A heated rack is shaken round a circle 2 mm across, true within 0.2 mm, at up to 1,200 rpm, by three upright crank shafts, one of them driven. Measured up from the top of two stacked 608 bearings (8 mm bore, together 14 mm high), each shaft carries a 626 bearing (6 mm bore, 6 mm wide) from 33 to 39 mm on the offset axis, and on the main axis a counterweight of 10 mm bore from 17.5 to 27.5 mm; the driven one also has a pulley of 10 mm bore from 1.5 to 17.5 mm, and the M4 set screws of both, at 22.5 and 5 mm, point at the shaft from the side of the throw. One shaft may have to take the rack's whole pull of 58 N, the rack must lift off for a new belt, spills may get in, and 900 shafts are needed a year.

The circle is only as true as the throw, so the pin is turned in one piece with the shaft, 1 mm off centre. Stainless 303 cuts freely and does not rust after a spill.

The 58 N act 36 mm above the bearings. At the 8 mm journal's shoulder that is 58 x 36 / 50.3 = 42 MPa, which 303 carries easily.

The body is 9.98 mm, to slide into the 10 mm bores. The pin is 5.99 mm, so that its bearing lifts off with the rack. Below it a collar of 7.8 mm touches only the bearing's inner ring, and with 1 mm of offset still lies within the body.

Journal and pin both end 0.2 mm short of their bearings' outer faces. Washers, on screws in the M4 and M3 end threads, therefore clamp the inner rings and not the shaft.

One flat, from 2 to 29 mm up on the side of the throw, serves both set screws and sets the counterweight opposite the pin.

CAD program (CadQuery, mm):

```python
"""Eccentric."""

import cadquery as cq

FOOT_H = 12
SHEET = 1.5
FLOOR_Z = FOOT_H + SHEET
RACK_Z = 134
PITCH = 36
LEVELS = [RACK_Z + k * PITCH for k in (-1, 0, 1)]
DECK_T = 2.5
DECK_DOWN = 11
DECKS = [LEVELS[0] - DECK_DOWN + k * PITCH for k in range(4)]  # their upper faces
SPACER_H = 8
THROW = 1
BASE_T = 20
MAIN_BEARING = (8, 22, 7)
PIN_BEARING = (6, 19, 6)
JOURNAL_DEPTH = 8.5
PIN_DEPTH = 6.5
CARRIER_T, CARRIER_TOP = 10, DECKS[0] - DECK_T - SPACER_H
BASE_TOP, CARRIER_Z = FLOOR_Z + BASE_T, CARRIER_TOP - CARRIER_T
SHAFT_D, SHAFT_FLAT, SHAFT_H, COLLAR_D, COLLAR_H, NIP = 10, 4.5, CARRIER_Z - BASE_TOP, 7.8, 1, 0.2
JOURNAL_END, SHAFT_TOP, PIN_END, SHAFT_PLAY, SHAFT_BEVEL = NIP - 2 * MAIN_BEARING[2], SHAFT_H - COLLAR_H, SHAFT_H + PIN_BEARING[2] - NIP, 0.02, 0.4
PIN_D = PIN_BEARING[0] - 0.01  # g6, so that the carrier lifts off for a new belt
FLAT_FROM, FLAT_TO = 2, SHAFT_TOP - 3
THREADS = {3: 0.5, 4: 0.7, 5: 0.8}


def turned(*points):
    """A solid of revolution about z, from (radius, z) points."""
    return cq.Workplane("XZ").polyline(points).close().revolve(360, (0, 0, 0), (0, 1, 0))


def tapped(d, depth):
    """A blind thread, drilled two pitches deeper."""
    drill, bottom = d - THREADS[d], depth + 2 * THREADS[d]
    return turned((0, 0), (0, -bottom - 0.3 * drill), (drill / 2, -bottom), (drill / 2, -depth), (d / 2, -depth), (d / 2, 0))


journal, body, pin, bevel = MAIN_BEARING[0] / 2, (SHAFT_D - SHAFT_PLAY) / 2, PIN_D / 2, SHAFT_BEVEL
shaft = turned((0, JOURNAL_END), (journal - bevel, JOURNAL_END), (journal, JOURNAL_END + bevel), (journal, 0), (body, 0), (body, SHAFT_TOP), (0, SHAFT_TOP))
shaft = shaft.union(
    turned((0, SHAFT_TOP), (COLLAR_D / 2, SHAFT_TOP), (COLLAR_D / 2, SHAFT_H), (pin, SHAFT_H), (pin, PIN_END - bevel), (pin - bevel, PIN_END), (0, PIN_END))
    .translate((0, -THROW, 0))
)
# one flat sets pulley and counterweight to the throw
shaft = shaft.cut(
    cq.Workplane("XY")
    .box(SHAFT_D, 2, FLAT_TO - FLAT_FROM, centered=(True, False, False))
    .translate((0, -SHAFT_FLAT - 2, FLAT_FROM))
)
shaft = shaft.cut(tapped(4, JOURNAL_DEPTH).rotate((0, 0, 0), (1, 0, 0), 180).translate((0, 0, JOURNAL_END)))
shaft = shaft.cut(tapped(3, PIN_DEPTH).translate((0, -THROW, PIN_END)))

result = shaft
```
